Lens and protective window of a laser welding gun each sit in a drawer that slides sideways to the beam into a close pocket, and a ring is wanted that seals the drawer's open face against the pocket's wall, 800 a year. Measured from the glass's seat, in a bore of 20.1 mm, the glass takes 3 mm and an O-ring 17 x 1.5 mm follows, which should be squeezed by 0.25 mm; the drawer's face lies at 6 mm and the pocket's wall at 6.05 mm, with the drawer midway in its pocket, which leaves it 0.05 mm on either side. The beam needs 16 mm clear, the pocket's mouth has a 0.5 mm chamfer, and operators push the window's drawer in by hand, without tools or grease, in dusty shops.

An O-ring that touched the pocket's wall itself would drag and roll as the drawer slides in. A loose ring in front of it does the sliding, and the O-ring behind only presses. PTFE slides dry, so no grease comes near the optics. The ring is turned from rod and parted to length.

Its length follows from the stack. The O-ring also pushes the drawer back on to the pocket's other wall, and the sealing wall then stands at 6.1 mm, so the ring is 6.1 − 3 − 1.25 = 1.85 mm long. One of 1.8 mm, which would suit a drawer midway in its pocket, would leave a squeeze of only 0.2 mm.

The outside is 19.95 mm, which leaves 0.075 mm a side in the drawer's bore. A warm gun needs that: PTFE grows by about 0.12 mm per metre and kelvin, the drawer's aluminium by 0.023, so the ring gains 0.002 mm on the bore with each kelvin. With 0.02 mm a side it would bind when it is 20 K warmer; at 19.95 mm it still has 0.07 mm in all at 40 K. The outside is measured at 25 °C, because PTFE also changes size by some tenths of a percent near 19 °C, which could use up most of that. The ring can tilt by the little that it travels, as it must when the pocket's mouth presses one side back first.

The bore is 16.2 mm, to leave the beam its way. The ring can lie 0.075 mm off centre, and with a bore of 16 mm it would then reach into the beam.

Outside the pocket the O-ring relaxes and pushes the ring 0.35 mm out of the drawer's face. Its front edge is therefore bevelled, 0.4 mm deep and 1.1 mm wide. The pocket's mouth meets this slope first and presses the ring back, where a square edge would catch.

The model, in build123d:

```python
"""Seal ring. Slides on the pocket's wall, pressed there by the O-ring that holds the lens on its seat.
z runs toward that wall from the drawer's back face, 2 mm behind the glass's seat, as both lie with the drawer midway in its pocket."""

from build123d import *

APERTURE, LENS_D, LENS_T = 16, 20, 3
DRAWER_W = 8
DRAWER_LIP = 2
DRAWER_PLAY = 0.05
SEAL_CORD, SEAL_SQUEEZE, SEAL_LEAD = 1.5, 0.25, (1.1, 0.4)  # the O-ring behind each seal ring; the ring's lead-in, wide and deep


def outline(points, plane=Plane.XY, corner=0):
    """The sketch of a polygon. Its corners are rounded alike, or by a point's third number."""
    with BuildSketch(plane) as sketch:
        Polygon(*[p[:2] for p in points], align=None)
        for x, y, radius in [(*p, corner)[:3] for p in points]:
            if radius:
                fillet(sketch.vertices().sort_by_distance((x, y, 0))[0], radius)
    return sketch.sketch


def turned(profile, mode=Mode.ADD, plane=Plane.XY):
    """A profile of (radius, z), revolved about the plane's z."""
    revolve(outline(profile, Plane(plane.origin, plane.x_dir, -plane.y_dir)), Axis(plane.origin, plane.z_dir), mode=mode)


# The outside, measured at 25 degrees C, leaves the PTFE room to grow; the bore clears the beam when the ring lies off centre
r, bore, (wide, deep), top = LENS_D / 2 - 0.025, APERTURE / 2 + 0.1, SEAL_LEAD, DRAWER_W + DRAWER_PLAY
back = DRAWER_LIP + LENS_T + SEAL_CORD - SEAL_SQUEEZE - DRAWER_PLAY  # the O-ring pushes the drawer back by its play
with BuildPart() as ring:
    turned([(bore, back), (r, back), (r, top - deep), (r - wide, top), (bore, top)])

result = ring.part
```
